- Moves two sprung latch pins together by 5.3 mm, to unlock a pod. A link pushes and pulls it with up to 25 N.
- Datum: link pin's axis; z = 0 on the keepers below; y points outward.
- Runs along y between aluminium rails 24.2 mm apart and 44 mm long, under a ceiling at z = 12. At the outer end of travel the rails span y = −4 to 40.
- Link: eye 12 mm wide, lying at z = 7.5 and above, on a pressed 4 mm pin.
- Latch pins at (±62.5, 56.5): shank 3.85 mm, collar 6.85 × 3 mm. A clip under the slider stops each pin at z = −6.5; the collar's underside is then at 8.5. They must yield 6 mm downward.
- Their springs: Ø5.5, 12 mm long when fitted.
- No lubricant; clean room. 200 a year.

Dry sliding on aluminium points to acetal, milled from plate. The form is a T: a stem in the rails and a crossbar that reaches both latch pins.

The stem is 24 mm wide and 11.8 mm thick, with 0.1 mm of play at each flank and 0.2 mm under the ceiling. If one latch pin takes the link's whole force, 25 N at 62.5 mm tries to cock the slider; over 44 mm of rail that is only 36 N at the ends. The stem's inner end is stepped down to 7.5 mm, so the link lies on it below the ceiling.

The crossbar is 140 × 14 mm, with a boss 6.5 mm deep under each end. The bosses give each pin two guides far apart: a 4 mm hole at the bottom for the shank, and a 7 mm bore at the top for the collar. A 6 mm well between them holds the spring. The collar's bore ends 6 mm below its raised place and so stops the pin.

The part in FreeCAD (millimetres):

```python
"""Slider. A T, with the link's pin at the origin and the latch pins in its crossbar."""

import FreeCAD as App
import Part
from FreeCAD import Vector

FOOT_H = 12
BASE_T = 40
DECK = FOOT_H + BASE_T
DECK_T = 6
CEILING = DECK - DECK_T
BRIDGE_T = 15
BRIDGE_Z = FOOT_H + 5.5
BRIDGE_TOP = BRIDGE_Z + BRIDGE_T
BUSH_WALL = 2
DISC_T = 7
DISC_Z = BRIDGE_TOP + BUSH_WALL
DISC_TOP = DISC_Z + DISC_T
DOWEL_D = 4
STEM_W, STEM_L, CROSSBAR_L, CROSSBAR_W, SLIDER_PLAY = 24, 56.5, 140, 14, 0.1
BOSS_L, BOSS_H = 15, 6.5  # under each end of the crossbar
RAIL_H = 12
SLIDER_Z, SLIDER_T = CEILING - RAIL_H, RAIL_H - 2 * SLIDER_PLAY
LATCH_X = 62.5
LATCH_SHANK = 4
LATCH_COLLAR = 7
LATCH_STROKE, LATCH_FLOOR, LATCH_WELL = 6, 3, 6  # a shut pod that is set down while the slider stands at its outer end pushes the pins down, and stays locked
PIN_SPRING_L = 12
LATCH_COLLAR_Z = LATCH_FLOOR + PIN_SPRING_L
INSIDE_R = 3.5
PLASTIC_GRIP = 0.05

tongue = DISC_TOP - SLIDER_Z
height = SLIDER_T + BOSS_H
front, back = STEM_L - CROSSBAR_W / 2, STEM_L + CROSSBAR_W / 2
plan = [
    (-STEM_W / 2, -CROSSBAR_W / 2),
    (STEM_W / 2, -CROSSBAR_W / 2),
    (STEM_W / 2, front),
    (CROSSBAR_L / 2, front),
    (CROSSBAR_L / 2, back),
    (-CROSSBAR_L / 2, back),
    (-CROSSBAR_L / 2, front),
    (-STEM_W / 2, front),
]
outline = Part.makePolygon([Vector(x, y, -BOSS_H) for x, y in plan + plan[:1]])
slider = Part.Face(outline).extrude(Vector(0, 0, height))
slider = slider.makeFillet(INSIDE_R, [e for e in slider.Edges if e.BoundBox.ZLength > height / 2])

slider = slider.cut(Part.makeBox(STEM_W, CROSSBAR_W, SLIDER_T, Vector(-STEM_W / 2, -CROSSBAR_W / 2, tongue)))
slider = slider.cut(Part.makeCylinder((DOWEL_D - PLASTIC_GRIP) / 2, height, Vector(0, 0, -BOSS_H)))

# bosses, for a long guide: clear the underside between them
gap = CROSSBAR_L - 2 * BOSS_L
slider = slider.cut(Part.makeBox(gap, STEM_L + CROSSBAR_W, BOSS_H, Vector(-gap / 2, -CROSSBAR_W / 2, -BOSS_H)))

# guide, spring's well, and the collar's bore, whose floor is its stop
for x in (-LATCH_X, LATCH_X):
    for diameter, floor in (
        (LATCH_SHANK, 0),
        (LATCH_WELL, LATCH_FLOOR),
        (LATCH_COLLAR, LATCH_COLLAR_Z - LATCH_STROKE),
    ):
        slider = slider.cut(Part.makeCylinder(diameter / 2, height - floor, Vector(x, STEM_L, floor - BOSS_H)))

result = slider
Part.show(result)
```
